In a carton gripper, an upright jaw plate hangs from a level slide plate. Two of these parts, one near each side, keep the corner square as the jaw presses on a carton.

- The plates meet at 90°; distances are from their inside corner
- Slide plate above: M8 screws come down through it at 32 and 80
- Jaw plate: M8 screws come through it at 32 and 80 below the corner
- The jaw presses with up to 990 N, 257 mm below the slide plate, shared by two of these parts
- A carton's top passes 127 mm below the slide plate, on the side where the part stands
- Low weight
- 1,600 a year

Half the jaw's force on a 257 mm lever gives 127 N m in each gusset. A triangle of plate carries that best, with threads in its two square edges so that no angles or nuts are needed.

It is 15 mm 6061-T6, which leaves 3.5 mm beside an M8 thread. The legs are 104 and 110 long, and the lower end stays 17 mm above the carton. Across the throat, 97 mm deep, the stress is 127,000 / (15 × 97² / 6) = 5.4 MPa. The farther screw on each leg takes about 1.4 kN, little for an M8 that reaches 15 mm into its thread.

The holes nearest the corner run toward each other. Drilled 25 mm deep, they leave over 7 mm of metal between them. The sloping edge takes away metal that carries nothing. The outline is cut from plate, the edges are drilled and tapped, and the part is anodised.

The part in CadQuery (millimetres):

```python
"""Gusset, drawn lying flat: the plates' inside corner is at the origin, the slide plate's edge runs along x, and y points up toward that plate."""

import math
import cadquery as cq

DRILL_POINT = 118
COARSE = {3: 0.5, 4: 0.7, 5: 0.8, 6: 1, 8: 1.25, 10: 1.5, 12: 1.75, 16: 2, 20: 2.5, 24: 3}


def tapped(face, spots, size, depth):
    """Cutters for blind tapped holes at spots on a workplane whose normal points into the piece."""
    pitch = COARSE[size]
    drill = size - pitch
    drilled_depth = depth + 2.5 * pitch
    point = drill / 2 / math.tan(math.radians(DRILL_POINT / 2))
    cutter = (
        cq.Workplane("XZ")
        .polyline([
            (0, 0),
            (size / 2, 0),
            (size / 2, depth),
            (drill / 2, depth),
            (drill / 2, drilled_depth),
            (0, drilled_depth + point),
        ])
        .close()
        .revolve(360, (0, 0, 0), (0, 1, 0))
        .val()
    )
    return face.pushPoints(spots).eachpoint(lambda loc: cutter.moved(loc), True)


GUSSET = (104, 110, 15)
GUSSET_SCREWS = (32, 80)


def make_gusset():
    length, height, thickness = GUSSET
    middle = (0, 0, thickness / 2)
    slide_screws = tapped(cq.Workplane("XZ", origin=middle), [(x, 0) for x in GUSSET_SCREWS], 8, 20)
    jaw_screws = tapped(cq.Workplane("YZ", origin=middle), [(-z, 0) for z in GUSSET_SCREWS], 8, 20)
    return (
        cq.Workplane("XY")
        .polyline([(0, 0), (length, 0), (length, -30), (30, -height), (0, -height)])
        .close()
        .extrude(thickness)
        # the two corners at the ends of the sloping edge
        .edges("|Z")
        .edges(cq.selectors.BoxSelector((29, -height - 1, -1), (length + 1, -29, thickness + 1)))
        .fillet(4)
        .cut(slide_screws)
        .cut(jaw_screws)
    )


result = make_gusset()
```
